Above the pilot's camera in a quadcopter's nose, the gap between the two side walls must be closed against twigs without spoiling the view; 500 pieces a year. The walls are 1.5 mm thick with inner faces 25 mm apart, screwed against the ends of cross posts of that length. Each has two slots, 5.15 × 1.65 mm, at ±6.5 mm along a line that slopes up and back at 59°. From the middle of that line, the lens axis runs 18.1 mm below and the front face of the camera's mount stands 19.2 mm behind. A lens at that face should see at least 30° upward in the middle. A knock of 50 N from ahead may land here.

View decides the lower edge. Cut straight, it would limit a lens at the mount's front face to about 23° upward. An arch 6.5 mm high raises that to about 38° in the middle, while the sides keep their full depth for the tabs. The upper edge is hollowed by 2 mm.

The piece is 1.5 mm phenolic laminate, to suit the slots, and 18 mm long, so the tabs finish level with its ends. It therefore needs corner reliefs only on the inner side of each tab. At 25.1 mm wide it is squeezed between the walls and needs no screw.

The middle is the weak spot, 9.5 mm deep. With 50 N there, 312 N mm / 3.6 mm³ gives 88 MPa, close to what this laminate bears, so the knock must be tested. The visor is a cheap spare. Its lower tab bevels are cut first, then it is turned over and routed.

The model, in CadQuery:

```python
"""Visor, lying flat. +Y runs up the slope; the origin is in the middle of the underside, 0.75 mm below the line of the slots."""

import cadquery as cq

SHEET_T = 1.5
PINCH = 0.1  # the visor is this much wider than the cross posts are long, so that the walls squeeze it
TAB_LEAD = 0.4  # lead-in on all four sides of a tab's end
RELIEF_R = 0.8  # corner relief of tabs and slots, for a 1.5 cutter
CROSS_POST_L = 25
X_SIDE = CROSS_POST_L / 2
X_GUARD = X_SIDE + SHEET_T
X_SHOULDER = X_SIDE + PINCH / 2
VISOR_TABS = (-6.5, 6.5)
VISOR_TAB_L = 5
VISOR_L = VISOR_TABS[1] - VISOR_TABS[0] + VISOR_TAB_L
VISOR_BROW_SAG, VISOR_ARCH_RISE, VISOR_ARCH_W = 2, 6.5, 23

# Bars across a plate, whose ends are its tabs.
tabs = (
    cq.Workplane("XY")
    .pushPoints([(0, y) for y in VISOR_TABS])
    .rect(2 * X_GUARD, VISOR_TAB_L)
    .extrude(SHEET_T)
    .edges("|Z")
    .chamfer(TAB_LEAD)
)

# Round notches beside the tabs, which let the shoulders seat.
relief_y = VISOR_TABS[1] - VISOR_TAB_L / 2 - RELIEF_R
reliefs = (
    cq.Workplane("XY")
    .rarray(2 * X_SHOULDER, 2 * relief_y, 2, 2)
    .circle(RELIEF_R)
    .extrude(SHEET_T)
)

# The section through a plate's tabs, with their ends bevelled on both faces.
bevelled = (
    cq.Workplane("XY")
    .box(2 * X_GUARD, 2 * VISOR_L, SHEET_T, centered=(True, True, False))
    .edges("|Y")
    .chamfer(TAB_LEAD)
)

visor = (
    cq.Workplane("XY")
    .box(2 * X_SHOULDER, VISOR_L, SHEET_T, centered=(True, True, False))
    .union(tabs)
    .cut(reliefs)
)
for edge, sag in ((1, VISOR_BROW_SAG), (-1, VISOR_ARCH_RISE)):  # hollow brow above, arch for the lens below
    radius = (VISOR_ARCH_W ** 2 / 4 + sag ** 2) / (2 * sag)
    visor = visor.cut(
        cq.Workplane("XY")
        .center(0, edge * (VISOR_L / 2 - sag + radius))
        .circle(radius)
        .extrude(SHEET_T)
    )

result = visor.intersect(bevelled)
```
